- Rotating top of a drone's outrunner motor: joins magnet ring, shaft and propeller. Heights count from the top of the fixed bearing post.
- Magnet ring: 70 mm outside, 67 mm inside, upper edge at +2 mm, bonded on. The magnets inside it reach up to -0.5 mm.
- Shaft: 8.03 mm press seat; the underside of its 11 mm head sits at +7 mm.
- Propeller hub: lies flat at +7 mm, 4 mm thick, held by four M3 x 10 screws on a 9.5 mm radius.
- Fixed coils reach +2 mm, from 32 to 59 mm diameter.
- A wave spring, 10.4 mm across, stands on the upper bearing's inner ring, which is level with the post's top, and works at 0.6 mm height.
- 3 N m peak torque, 100 N thrust, 6,000 rpm; wet and dusty.
- 1,200 a year.

Everything here turns at 6,000 rpm, so the magnet seat, shaft bore and rim must share one axis. They are turned in one chucking from 6061-T6.

A 66.95 mm spigot, 2 mm high, locates the magnet ring. Peak torque puts 3 / 0.0335 = 90 N on 420 mm² of bond, only 0.2 MPa. The 8.00 mm bore presses onto the shaft, whose head takes the thrust.

The middle stays thick: a 27 mm boss from +0.6 to +7 mm gives the M3 screws 6 mm of thread and leaves the spring its 0.6 mm. Around it the underside is turned away up to +4 mm, which clears the coils by 2 mm and leaves a 3 mm web. That room is 63.6 mm across, so the spigot keeps a 1.7 mm wall.

Three fine grooves run round the rim. Tumbling breaks the edges before anodising.

The part in CadQuery (millimetres):

```python
"""Bell. The rotor's top: it carries the magnet ring below and the propeller above. The top of the bearing post is at z = 35."""

import cadquery as cq

PIN_LEAD = 0.3
POST_TOP = 35
BEARING = (8, 16, 5)
MOTOR_D, MOTOR_TOP, RING_Z, RING_ID = 70, 42, (16, 37), 67
BELL_ROOM, BELL_ROOF, BELL_BOSS, BELL_RELIEF = 63.6, 39, 27, 0.6  # the relief is the room of the bearings' preload spring
BELL_GROOVES, BELL_GROOVE, BELL_EDGE = (37.7, 38.9, 40.1), 0.5, 0.8
YOKE_SCREW_R = 9.5


def turned(*points):
    """A round piece about z from its half section, as (diameter, z)."""
    return cq.Workplane("XZ").polyline([(d / 2, z) for d, z in points]).close().revolve(360, (0, 0, 0), (0, 1, 0))


BELL_SPIGOT_D = RING_ID - 0.05

bell = turned((BEARING[0], POST_TOP), (BELL_SPIGOT_D - 0.6, POST_TOP), (BELL_SPIGOT_D, POST_TOP + 0.3), (BELL_SPIGOT_D, RING_Z[1]), (MOTOR_D, RING_Z[1]),
              (MOTOR_D, MOTOR_TOP - BELL_EDGE), (MOTOR_D - 2 * BELL_EDGE, MOTOR_TOP), (BEARING[0] + 2 * PIN_LEAD, MOTOR_TOP), (BEARING[0], MOTOR_TOP - PIN_LEAD))
for z in BELL_GROOVES:
    bell = bell.cut(cq.Workplane("XY", origin=(0, 0, z)).circle(MOTOR_D).circle(MOTOR_D / 2 - BELL_GROOVE).extrude(BELL_GROOVE))
bell = bell.cut(turned((0, POST_TOP), (BELL_ROOM, POST_TOP), (BELL_ROOM, BELL_ROOF), (BELL_BOSS, BELL_ROOF),
                       (BELL_BOSS, POST_TOP + BELL_RELIEF), (0, POST_TOP + BELL_RELIEF)))
bell = bell.cut(cq.Workplane("XY").polarArray(YOKE_SCREW_R, 45, 360, 4).circle(3 / 2).extrude(MOTOR_TOP))

result = bell
```
